This part closes the bottom of a fan motor whose outside turns, and carries the three blades at up to 220 rpm. Datum is its flat underside, where the blades bolt on; heights go up from there.

- Blades: six M6 screws at 50 mm radius, 60° apart, reaching 10 up.
- Steel rotor ring: 151.5 outside, 146.4 bore, lower end at 4. The bearing must run true to it.
- Twelve magnets, glued inside the ring: 21° long, 7 thick, undersides at 17.5, evenly spaced.
- Three M4 screws from above, at 69 mm radius, 120° apart, between magnets and 30° from the nearest blade screws, tips at 8.5.
- Bearing 6201 (32 x 10), underside at 5, sliding, on a 2 mm wave spring of 90 N. A standing 12 mm shaft passes down through the middle.
- Standing coils begin at 14.2, from 41 to 63 mm radius.

20,000 a year.

So many bosses and seats in one piece call for die-casting, in aluminium A380; the faces that matter are then turned. Rim and blade seat are turned first, and spigot and bearing pocket true to them.

The spigot is 0.05 larger than the ring's bore and grips it over about 7 mm, which keeps the bearing in line with the ring. The pocket is 32.03, so the bearing can slide on its spring.

The floor is 3 thick. Blade screws go into bosses 12 high: 2 more than the screws reach, and 2.2 below the coils. Six 3 mm ribs run from the hub through these bosses to the spigot and carry the blades' pull.

The spigot rises to a ledge at 17.5, on which the magnets stand. Small cast stops, 3 high, on both sides of each magnet set the spacing without a jig, and they keep the gaps open for the M4 screws. The cast walls have draft, and the blade screws' holes are cored before they are drilled and tapped.

CAD program (CadQuery, mm):

```python
"""Lower cover. Its rim and the blades' seat are turned first; spigot and pocket are turned true to them."""

import cadquery as cq
from math import cos, degrees, radians, sin, tan

BLADE_Z = 18
ROOT_T = 34
BLADE_SCREW_R = 50
BLADE_SCREW_SPREAD = 30
RING_D = 151.5
RING_BORE = 146.4
COVER_SCREW_R = 69
FLOOR = 3
RIM_H = 4
BOSS_H = 12
COVER_TAP = 12
RING_GRIP, SPIGOT_H, PILOT_PLAY, LEAD_IN = 0.05, 11, 0.4, 1  # the spigot is a light press fit in the ring, which keeps the bearing in line with it
LOWER_HUB_D = 39
LOWER_HUB_H = 14.5
HUB_HOLE = 25
POLES = 12
MAGNET_H = 18
MAGNET_ARC = 21
STOP_L, STOP_W, STOP_H, STOP_PLAY = 2, 2.5, 3, 0.15  # cast stops on each side of a magnet
LOWER_BEARING = (12, 18.4, 32, 10)
POCKET_PLAY = 0.03
STOCK = 0.5
ROOT_R = 0.6
STATOR_TOP = 85.5
LAMINATION_T = 0.5
LAMINATIONS = 28
MOTOR_Z = BLADE_Z + ROOT_T
STACK = LAMINATIONS * LAMINATION_T
STATOR_MID = STATOR_TOP - STACK / 2
LEDGE_H = STATOR_MID - MAGNET_H / 2 - MOTOR_Z
THIRDS = (0, 120, 240)


def polar(r, angle):
    return r * cos(radians(angle)), r * sin(radians(angle))


def lean(height, draft):
    """How far a face with that draft moves over its height."""
    return height * tan(radians(draft))


def turned(*points):
    """A round piece, from the corners (r, z) or (r, z, radius) of half its section."""
    corners = [p[:2] for p in points]
    sketch = cq.Sketch().polygon([*corners, corners[0]])
    for r, z, radius in (p for p in points if len(p) == 3):
        sketch = sketch.reset().vertices(cq.selectors.NearestToPointSelector((r, z, 0))).fillet(radius)
    return cq.Workplane("XZ").placeSketch(sketch.reset()).revolve(360, (0, 0, 0), (0, 1, 0))


def cones(places, bottom_r, top_r, height, z=0):
    """Upright cones that stand at the given places."""
    cone = cq.Solid.makeCone(bottom_r, top_r, height)
    return cq.Workplane("XY", origin=(0, 0, z)).pushPoints(places).eachpoint(lambda loc: cone.moved(loc), True)


def blend(body, added):
    """Adds ribs or bosses and rounds their roots, the edges where they meet the body."""
    outlines = cq.Compound.makeCompound(body.edges().vals() + added.edges().vals())

    def is_root(edge):
        return cq.Vertex.makeVertex(*edge.positionAt(0.5).toTuple()).distance(outlines) > 0.01

    return body.union(added).edges().filter(is_root).fillet(ROOT_R)


COVER_SCREWS = [polar(COVER_SCREW_R, a) for a in THIRDS]
BLADE_SCREW_ANGLES = [a + side * BLADE_SCREW_SPREAD for a in THIRDS for side in (-1, 1)]
BLADE_SCREWS = [polar(BLADE_SCREW_R, a) for a in BLADE_SCREW_ANGLES]
SPIGOT_R, LOWER_POCKET_R = (RING_BORE + RING_GRIP) / 2, (LOWER_BEARING[2] + POCKET_PLAY) / 2
PILOT_R, LEAD_R = (RING_BORE - PILOT_PLAY) / 2, lean(LEAD_IN, 20)
STOP_R = PILOT_R - 0.3 - STOP_L / 2
STOP_ANGLE = MAGNET_ARC / 2 + degrees((STOP_PLAY + STOP_W / 2) / STOP_R)


def lower_cover_casting():
    """The magnets stand on its spigot between stops, so that the cover screws find the gaps."""
    rim, spigot, hub, pocket, hole = RING_D / 2 + STOCK, SPIGOT_R + STOCK, LOWER_HUB_D / 2, LOWER_POCKET_R - STOCK, HUB_HOLE / 2
    casting = turned((hole, -STOCK), (rim, -STOCK), (rim - 0.2, RIM_H + STOCK), (spigot + 0.2, RIM_H + STOCK, 1), (spigot - 0.2, LEDGE_H), (spigot - 3.3, LEDGE_H),
                     (spigot - 4, FLOOR, 1.5), (hub + 0.4, FLOOR, 1.5), (hub, LOWER_HUB_H), (pocket, LOWER_HUB_H), (pocket - 0.5, FLOOR + STOCK, 1), (hole + 0.2, FLOOR + STOCK))
    ribs = (
        cq.Workplane("XY", origin=(0, 0, 1))
        .polarArray((hub + spigot - 3) / 2, BLADE_SCREW_SPREAD, 360, 6)
        .rect(spigot - hub, 3)
        .extrude(BOSS_H / 2, taper=2)
    )
    casting = blend(casting, ribs)
    for places, d, height in ((BLADE_SCREWS, 12, BOSS_H), (COVER_SCREWS, 8.4, LEDGE_H)):
        casting = blend(casting, cones(places, d / 2 + lean(height, 1), d / 2 - lean(height, 1), height))
    for side in (-1, 1):
        stops = (
            cq.Workplane("XY", origin=(0, 0, LEDGE_H))
            .polarArray(STOP_R, 180 / POLES + side * STOP_ANGLE, 360, POLES)
            .rect(STOP_L, STOP_W)
            .extrude(STOP_H, taper=3)
        )
        casting = casting.union(stops)
    return casting.cut(cones(BLADE_SCREWS, 1.8, 2.3, BOSS_H + STOCK, -STOCK))


top = LEDGE_H + STOP_H
cover = lower_cover_casting().intersect(
    turned((HUB_HOLE / 4, 0), (RING_D / 2, 0), (RING_D / 2, RIM_H), (SPIGOT_R, RIM_H), (SPIGOT_R, SPIGOT_H), (PILOT_R, SPIGOT_H + LEAD_IN), (PILOT_R, top),
           (LOWER_POCKET_R + LEAD_R, top), (LOWER_POCKET_R + LEAD_R, LOWER_HUB_H), (LOWER_POCKET_R, LOWER_HUB_H - LEAD_IN), (LOWER_POCKET_R, FLOOR),
           (HUB_HOLE / 4, FLOOR))
)
cover = cover.cut(cq.Workplane("XY").pushPoints(BLADE_SCREWS).circle(6 / 2).extrude(LOWER_HUB_H))
cover = (
    cover.copyWorkplane(cq.Workplane("XY", origin=(0, 0, LEDGE_H)))
    .pushPoints(COVER_SCREWS)
    .cboreHole(3.3, 4, COVER_TAP, top)
)

result = cover
```
